- Joins a tubular piston rod to a ball-jointed rod end at a robot's ankle.
- Datum: the rod's end face, on its axis; distances run along the axis.
- Rod: 22 mm outside, 17 mm inside, outer edge chamfered 0.7 mm. A 5 mm cross hole lies 11 mm up from the datum.
- Rod end: M10 shank, whose ball centre must lie 32 mm below the datum. Its eye has a radius of 14 mm and needs a 5 mm locknut above it.
- Load: up to 3.7 kN pushing. It pulls much less, to carry a raised foot or against a side push.
- Splashed with mud and water.
- Needed yearly: 36.

The load pushes, so the rod stands on the bottom of a socket and the cross pin stays out of it. The rod's end face leaves a ring of 106 mm², and 3.7 kN presses on that with 35 MPa.

The socket is 22.05 mm wide and 20 mm deep. A 5 mm cross hole, 9 mm from the mouth, meets the rod's hole for a spring pin, which holds in pull and stops the sleeve turning. The outside is 26 mm, a wall of 2 mm.

Below the socket are 12 mm of M10 thread. The sleeve ends 20 mm above the ball's centre, which leaves 6 mm between it and the eye for the 5 mm locknut. The lower edge is chamfered 1.5 mm.

Socket and thread are cut in one chucking, so the push stays on the rod's axis. 303 stainless machines easily and needs no coating in the wet.

CAD program (build123d, mm):

```python
"""Rod sleeve. The origin is on the axis at the socket's mouth, 20 mm above the rod's end face."""

from build123d import *

ROD_D = 22
ROD_SOCKET = 20
ROD_PIN_D = 5
ROD_PIN_UP = 11
SLEEVE_D = 26
SLEEVE_L = 32


def outline(corners):
    """A face through corners (x, y) or (x, y, r): r > 0 rounds the corner, r < 0 chamfers it."""
    points = []
    for k, (x, y, *r) in enumerate(corners):
        here = Vector(x, y)
        if r and r[0] < 0:
            points += [here - (Vector(*corners[n % len(corners)][:2]) - here).normalized() * r[0] for n in (k - 1, k + 1)]
        else:
            points.append(here)
    face = Face(Wire.make_polygon(points))
    for x, y, *r in corners:
        if r and r[0] > 0:
            face = face.fillet_2d(r[0], [face.vertices().sort_by_distance((x, y, 0))[0]])
    return face if face.normal_at().Z > 0 else -face


def half_section(rows):
    """The half section of a turned piece, from rows (diameter, z) or (diameter, z, r)."""
    return Plane.XZ * outline([(d / 2, *rest) for d, *rest in rows])


def side(angle, radius, z):
    """A place on a cylinder, with its z pointing outward."""
    return Rot(0, 0, angle) * Pos(radius, 0, z) * Rot(0, 90, 0)


ROD_SLEEVE = [(ROD_D + 0.05, 0, -0.4), (SLEEVE_D, 0, -0.4), (SLEEVE_D, -SLEEVE_L, -1.5), (10, -SLEEVE_L), (10, -ROD_SOCKET), (ROD_D + 0.05, -ROD_SOCKET)]

with BuildPart() as sleeve:
    revolve(half_section(ROD_SLEEVE), Axis.Z)
    with Locations(side(0, 0, ROD_PIN_UP - ROD_SOCKET)):
        Hole(ROD_PIN_D / 2)

result = sleeve.part
```
